An aileron for the left wing of a small airplane, moving 40 degrees up and 25 down. Datum: its hinge axis, with x = 0 at the inner end of the opening in the wing, x outboard, y aft.

The opening is 225.9 mm long. Its outer end is slanted 5 degrees to the hinge's normal, outboard toward the rear. In front the wing has a round cove of 4 mm radius. The wing's trailing edge lies 28.5 mm behind the axis. A 2 mm carbon rod runs right through. At x 112.4 a lug from the wing surrounds the rod; it is 23 mm wide in front and narrows to 6 mm at its rounded end, at y 3.5.

A control horn 2 mm thick stands on top at x 44.4, with two feet at y 3 to 10.5 and y 13.5 to 21. Its rod pulls 10.5 mm above the axis, with up to 14 N if the servo stalls. At 30 m/s the air asks 0.035 N m. Flutter is the danger, so play and twist matter. 60 yearly.

Twist and play invite flutter, so I take plain PLA, stiffer than the foamed grade, and a closed hollow section with a 0.48 mm wall. A round nose of 3.5 mm radius turns in the cove with 0.5 mm around it, and straight flanks run to a 0.8 mm trailing edge.

The piece prints upright on its inner end, so the hinge bore is vertical and round. The bore is 2.3 mm over most of its length. Only two 8 mm bearings, 13 mm in from the ends, are drilled to 2.05 mm. That keeps the play small without reaming 224 mm.

The notch for the lug has slanted sides with about 3 mm to spare, because they swing toward the lug at 40 degrees. Two mortises take the horn's feet, with solid material around them to spread the servo's 14 N. The front corners are cut back at a slant, and small holes let the closed cells breathe.

The model, in OpenSCAD:

```openscad
// Left aileron. Here x = 0 lies at the pushrod, 41.2 mm outboard of the inner end of the opening in the wing.

$fn = 96;

SKIN = 0.48;  // one bead, on the flying surfaces
RUN_PLAY = 0.3;  // on the diameter of a hinge rod, between its bearings
FIT_PLAY = 0.05;  // play and length of a hinge's bearings, which are drilled to size after printing
LAND = 8;
EDGE = 0.8;  // thickness of every trailing edge
CAMBER = 0.02;
CAMBER_AT = 0.4;
WING_ROOT = [0, 165, 81, 367, 78];  // x, leading edge's y and z, trailing edge's y and z
WING_END = [455, 260, 86, 407, 86];
TIP_X = WING_END[0];
ROD_D = 2;
AILERON_X = 230;
AILERON_LINK_X = 271;
KNUCKLE_X = 342;
AILERON_CHORD = 28.5;
AILERON_NOSE = 3.5;
LIP = 2;
END_GAP = 0.6;
CORNER = [13, 7];
KNUCKLE_HALF = 3;
KNUCKLE_FLARE = 1.1;
AILERON_UP = 40;
HORN_FOOT = [3, 21];
HORN_NOTCH = [10.5, 13.5];
HORN_THICK = 2;
HORN_X = 3.2;

function mean_line(u) = CAMBER * (1 - pow((u - CAMBER_AT) / (u < CAMBER_AT ? CAMBER_AT : 1 - CAMBER_AT), 2));

function wing_station(x) = WING_ROOT + (WING_END - WING_ROOT) * x / TIP_X;

// Height of the wing's mean line.
function wing_z(x, y) =
    let (s = wing_station(x), chord = s[3] - s[1], u = min((y - s[1]) / chord, 1))
    s[2] + (s[4] - s[2]) * u + mean_line(u) * chord;

function hinge_at(x) = let (y = wing_station(x)[3] - AILERON_CHORD) [x, y, wing_z(x, y)];

span = hinge_at(TIP_X) - hinge_at(AILERON_X);
along = span / norm(span);

// How far along the hinge it passes x.
function station(x) = (x - AILERON_LINK_X) / along[0];

start = station(AILERON_X) + END_GAP;
end = station(TIP_X - 2 * END_GAP);
middle = station(KNUCKLE_X);
skew = along[1] / along[0];  // slants the outer end

shift = 2 * AILERON_NOSE * sin(AILERON_UP / 2) * KNUCKLE_FLARE + 0.3;
slot = [HORN_X - HORN_THICK / 2 - 0.1, HORN_X + HORN_THICK / 2 + 0.1];

module block(x0, x1, y0, y1, z0, z1) {
    translate([x0, y0, z0]) cube([x1 - x0, y1 - y0, z1 - z0]);
}

module rod(x, y, d, length) {
    translate([x, y, 0]) rotate([0, 90, 0]) cylinder(d = d, h = length);
}

// Extrudes a section in y and z along the hinge.
module lengthwise() {
    rotate([90, 0, 90]) linear_extrude(800, center = true) children();
}

module knuckle_plan(grow = 0) {
    front = -AILERON_NOSE - 0.8;
    back = AILERON_NOSE + 0.6;
    half = [for (y = [front, back]) KNUCKLE_HALF + KNUCKLE_FLARE * (AILERON_NOSE - y) + grow];
    polygon([
        [middle - half[0], front], [middle + half[0], front],
        [middle + half[1], back], [middle - half[1], back]
    ]);
}

// The bore of a hinge rod: wide as printed, and close in its bearings.
module hinge_bore() {
    rod(-400, 0, ROD_D + FIT_PLAY, 800);
    difference() {
        rod(-400, 0, ROD_D + RUN_PLAY, 800);
        for (x = [start + CORNER[0], end - CORNER[0] - LAND])
            rod(x, 0, ROD_D + 1, LAND);
    }
}

// A round nose and straight flanks to the trailing edge.
module surface_section(wall = 0) {
    r = AILERON_NOSE - wall;
    slope = (AILERON_NOSE - EDGE / 2) / AILERON_CHORD;
    tail = wall == 0 ? AILERON_CHORD : (r - 0.4) / slope;
    thin = wall == 0 ? EDGE / 2 : 0.4;
    from = acos(slope);
    steps = 96;
    polygon(concat(
        [for (i = [0:steps]) let (t = from + (360 - 2 * from) * i / steps) [r * cos(t), r * sin(t)]],
        [[tail, -thin], [tail, thin]]
    ));
}

module plan(inside = 0) {
    a = start + inside;
    b = end - inside;
    grow = 1.5 * inside;
    front = -AILERON_NOSE - 1;
    shoulder = CORNER[1] - LIP;
    run = CORNER[0] * (shoulder - front) / CORNER[1];
    polygon([
        [a + run + grow, front], [b - run - grow, front],
        [b + skew * shoulder, shoulder + grow / 2], [b + skew * 40, 40],
        [a, 40], [a, shoulder + grow / 2]
    ]);
}

module room() {
    difference() {
        intersection() {
            lengthwise() surface_section(SKIN);
            linear_extrude(18, center = true) plan(0.6);
        }
        // tube round the hinge rod, and its web to the nose
        rod(-400, 0, ROD_D + RUN_PLAY + 1.8, 800);
        lengthwise() polygon([[0, 0], [-9, 3], [-9, -3]]);
        for (x = [start, end])
            block(x - CORNER[0] - 1, x + CORNER[0] + 1, -9, 0.2, -9, 9);
        block(slot[0] - 1, slot[1] + 1, -9, 40, -9, 9);
        translate([0, 0.6, 0]) linear_extrude(18, center = true) knuckle_plan(shift + 0.4);
    }
}

// A hollow surface in its hinge's frame, with a notch for the knuckle at middle and mortises for the horn.
module left_aileron() {
    difference() {
        intersection() {
            lengthwise() surface_section();
            linear_extrude(18, center = true) plan();
        }
        room();
        hinge_bore();
        linear_extrude(18, center = true) knuckle_plan(shift);

        // mortises
        for (y = [[HORN_FOOT[0], HORN_NOTCH[0]], [HORN_NOTCH[1], HORN_FOOT[1]]])
            block(slot[0], slot[1], y[0] - 0.1, y[1] + 0.1, 0, 9);

        // no knife edge where the bore comes out
        for (x = [start, end])
            block(x - CORNER[0], x + CORNER[0], -9, -0.4, -9, 9);

        // these let the cells breathe
        rod(start - 1, 8, 1.5, 3);
        rod(end - 2, 8, 1.5, 5);
    }
}

left_aileron();
```
